- Right-hand upright of a pallet stacker's mast; it guides the lift carriage.
- Datum: z = 0 at the foot, which stands on a steel base plate; x = 0 on the rollers' centre line, forks toward +x; y = 0 at the outer face, truck's middle toward +y.
- Two rollers, 98.4 diameter (also sold as 98.2 and 98.6), run at y 25 to 47. Their centres are 288 apart and travel from z 52 and 340 up by 1,510. Play wanted: 0.3 to 0.8.
- Each roller presses with 12.65 kN, in opposite directions along x.
- A 24 mm sliding pad needs a flat face at y 12, on x = 0.
- The truck's head is held by two M8 screws at x 35, z 1,635 and 1,875.
- A cable cover inside takes M4 screws at x -22, z 865 to 1,785, every 230. Its leads pass 25 mm bushes at x -35, z 835, and through the rear at y 25, z 1,882.
- Headroom ends at z 1,910.
- Indoors; 150 a year.

The post is a guide and a beam at once, so I start from hot-rolled 120 x 50 x 12 channel in S355, sawn to 1,905 mm. That covers the upper roller's edge at 1,899.

The roller pair bends it with 12.65 kN × 288 mm = 3.6 kN m. On 4.19 million mm⁴ that is 52 MPa. The flange works harder. The roller's middle stands 24 mm off the web, and a long plate held along one edge then takes about 0.4 of the load as moment per mm of its length. At the 12 mm root that is 6 × 0.4 × 12,650 / 12² = 211 MPa, against 355 at yield, so the flange's thickness sets the section.

The channel's rolled gap of 96 varies by 2 mm either way, so it cannot guide a roller. I mill a track 99 ±0.1 wide and 29 deep along the whole length, both flanks in one set-up. With 98.4 rollers the play is 0.5 to 0.7 before welding, and the other roller sizes absorb what welding moves. The flanges keep 10.5 mm at the track and 12 at the root.

The web stays 12 thick: the M8 threads go through it, while the five M4 threads are blind. Two 25 mm holes take the cable bushes. The foot is welded to the base plate, and the track is masked when the mast is coated.

CAD program (CadQuery, mm):

```python
"""Right post."""

import math
import cadquery as cq

POST_X, POST_DEEP, POST_WIDE, POST_WALL, POST_OUT, POST_TOP = 370, 120, 50, 12, 235, 2005
TRACK_W = 99
TRACK_DEEP = 29
TRACK_R = 1
DUCT_SCREW_X, DUCT_SCREW_Z = 348, range(965, 1886, 230)
DUCT_HOLE, DUCT_IN, DUCT_OUT = 25, (335, 935), (210, 1982)  # x and z in the web, y and z in the flange; like all places up here they count from the truck's origin, where the post's datum lies at x 370, z 100 and 235 off the middle
BASE_Z = (80, 100)
VISOR_SCREWS = [(405, 1735), (405, 1975)]
PITCH = {3: 0.5, 4: 0.7, 5: 0.8, 6: 1, 8: 1.25, 10: 1.5, 12: 1.75, 16: 2}


def tan(angle):
    return math.tan(math.radians(angle))


def tap(m, at, depth):
    """A blind thread, drilled three pitches deeper."""
    r = (m - PITCH[m]) / 2
    deep = depth + 3 * PITCH[m]
    return (
        cq.Workplane("XY")
        .polyline([(0, 0), (m / 2, 0), (m / 2, -depth), (r, -depth), (r, -deep), (0, -deep - r / tan(59))])
        .close()
        .revolve(360, (0, 0), (0, 1))
        .translate(at)
    )


side = -1

half, wall = POST_DEEP / 2, POST_WALL
length = POST_TOP - BASE_Z[1]

track = (
    cq.Workplane("XY")
    .center(0, POST_WIDE)
    .rect(TRACK_W, 2 * TRACK_DEEP)
    .extrude(length)
    .edges("|Z")
    .fillet(TRACK_R)
)
channel = (
    cq.Workplane("XY")
    .polyline([
        (half, 0), (half, POST_WIDE), (half - wall, POST_WIDE), (half - wall, wall),
        (wall - half, wall), (wall - half, POST_WIDE), (-half, POST_WIDE), (-half, 0),
    ])
    .close()
    .extrude(length)
    .cut(track)
)

visor_holes = (
    cq.Workplane("XZ")
    .pushPoints([(side * (POST_X - x), z - BASE_Z[1]) for x, z in VISOR_SCREWS])
    .circle(8 / 2)
    .extrude(-wall)
)
duct_in = (
    cq.Workplane("XZ")
    .center(side * (POST_X - DUCT_IN[0]), DUCT_IN[1] - BASE_Z[1])
    .circle(DUCT_HOLE / 2)
    .extrude(-wall)
)
duct_out = (
    cq.Workplane("YZ", origin=(side * half, 0, 0))
    .center(POST_OUT - DUCT_OUT[0], DUCT_OUT[1] - BASE_Z[1])
    .circle(DUCT_HOLE / 2)
    .extrude(-side * wall)
)
channel = channel.cut(visor_holes).cut(duct_in).cut(duct_out)

for z in DUCT_SCREW_Z:
    channel = channel.cut(tap(4, (side * (POST_X - DUCT_SCREW_X), wall, z - BASE_Z[1]), 6.5))

result = channel
```
